At the rear of a stone measuring table this plate carries the bridge's belt drive, whose belt pulls toward the table with 500 N at x = 197, z = −85 (mm from the guide's centre line and the table's surface), while the stone behind it ends at x = 35. It is held by M8 screws at (−190, −200), (−10, −190) and (−10, −300); the drive hangs from M6 screws at (80, −85) and (80, −175) and its prop from M6 screws at (155, −47) and (155, −123), a stop rod is fixed by an M8 screw at (−112, −62), an air tank by M5 at (−178, −270) and (8, −270), and a hood by M5 at (−190, −60), (−190, −165), (40, −35) and (200, −180). The guide's rear bellows are taped to its inner face from x = −141 to 103 and z = −39 to 1. Below z = −205 nine M16 × 1.5 sockets and a 25 mm hose bushing must open into a cable trough between x = 41 and 231, whose outside reaches x = 235, z = −316 and has a shoulder that slants from (235, −40) to (161, 4); 60 a year.

The drive hangs beyond the stone, so the plate works as a cantilever: 500 N × 162 mm = 81 N·m. At 12 mm thick and 329 mm high it sees about 10 MPa and gives roughly a quarter of a millimetre, which the belt's tensioner takes up.

That thickness also gives full threads for the M5 screws, the prop's M6 screws and the sockets. The drive's M6 screws and the stop rod's M8 screw pass through into threads in those parts, so no loose nuts are needed behind the plate.

The outline covers the trough's end and follows its slanted shoulder. Eight sockets stand 34 mm apart in two rows, and the ninth beside them, above the hose hole; all are below the hood. This leaves room to turn each plug by hand.

Everything lies in one plane, so the plate is laser-cut from 6061. Its edges are broken on a router, and the holes are drilled and tapped in a jig.

CAD program (CadQuery, mm):

```python
"""Rear plate."""

import cadquery as cq

RAIL_X, RAIL_TOP = (105, 161), 4
TROUGH_X = 235
TROUGH_SHOULDER = -40
PLATE_T = 12
END_SCREWS = [(-190, -200), (-10, -190), (-10, -300)]
SOCKETS_AT = [(130, -248), (164, -248), (198, -248), (96, -282), (130, -282), (164, -282), (96, -248), (198, -282), (62, -236)]
HOSE_HOLE = (58, -270)
RESERVOIR_AT = (-85, -270)
RESERVOIR_L = 170
HOOD_SCREWS = [(-190, -60), (200, -180), (40, -35), (-190, -165)]
PILLOW_Z = 70
PILLOW_SCREW = 38
DRIVE_T = 10
DRIVE_SCREWS_X = (0, 90)
BELT_PLANE = 112
STOP_ROD_AT = (-112, -62)
WIDE_HOLE = 25
CLEAR = {3: 3.4, 4: 4.5, 5: 5.5, 6: 6.6, 8: 9, 10: 11}

Y_BELT_X, Y_SHAFT_Z = 197, -85  # the large pulley turns well under the rear bellows
Y_DRIVE_X = Y_BELT_X - BELT_PLANE
DRIVE_HOLES = [(Y_DRIVE_X - DRIVE_T / 2, Y_SHAFT_Z - x) for x in DRIVE_SCREWS_X]
PILLOW_HOLES = [(Y_DRIVE_X + PILLOW_Z, Y_SHAFT_Z - i * PILLOW_SCREW) for i in (-1, 1)]
RESERVOIR_HOLES = [(RESERVOIR_AT[0] + i * (RESERVOIR_L / 2 + 8), RESERVOIR_AT[1]) for i in (-1, 1)]

plate = (
    cq.Workplane("XZ")
    .polyline([(-230, -325), (TROUGH_X, -325), (TROUGH_X, TROUGH_SHOULDER), (RAIL_X[1], RAIL_TOP), (-230, RAIL_TOP)])
    .close()
    .extrude(-PLATE_T)
    .edges("|Y exc (<X and <Z)")
    .fillet(30)
    .edges("|Y and <X and <Z")
    .fillet(10)
)

for places, d in [
    (END_SCREWS + [STOP_ROD_AT], CLEAR[8]),
    (HOOD_SCREWS, 5),
    ([HOSE_HOLE], WIDE_HOLE),
    (DRIVE_HOLES, CLEAR[6]),
    (PILLOW_HOLES, 6),
    (SOCKETS_AT, 16),  # M16 x 1.5
    (RESERVOIR_HOLES, 5),
]:
    plate = plate.cut(cq.Workplane("XZ").pushPoints(places).circle(d / 2).extrude(-PLATE_T))

result = plate
```
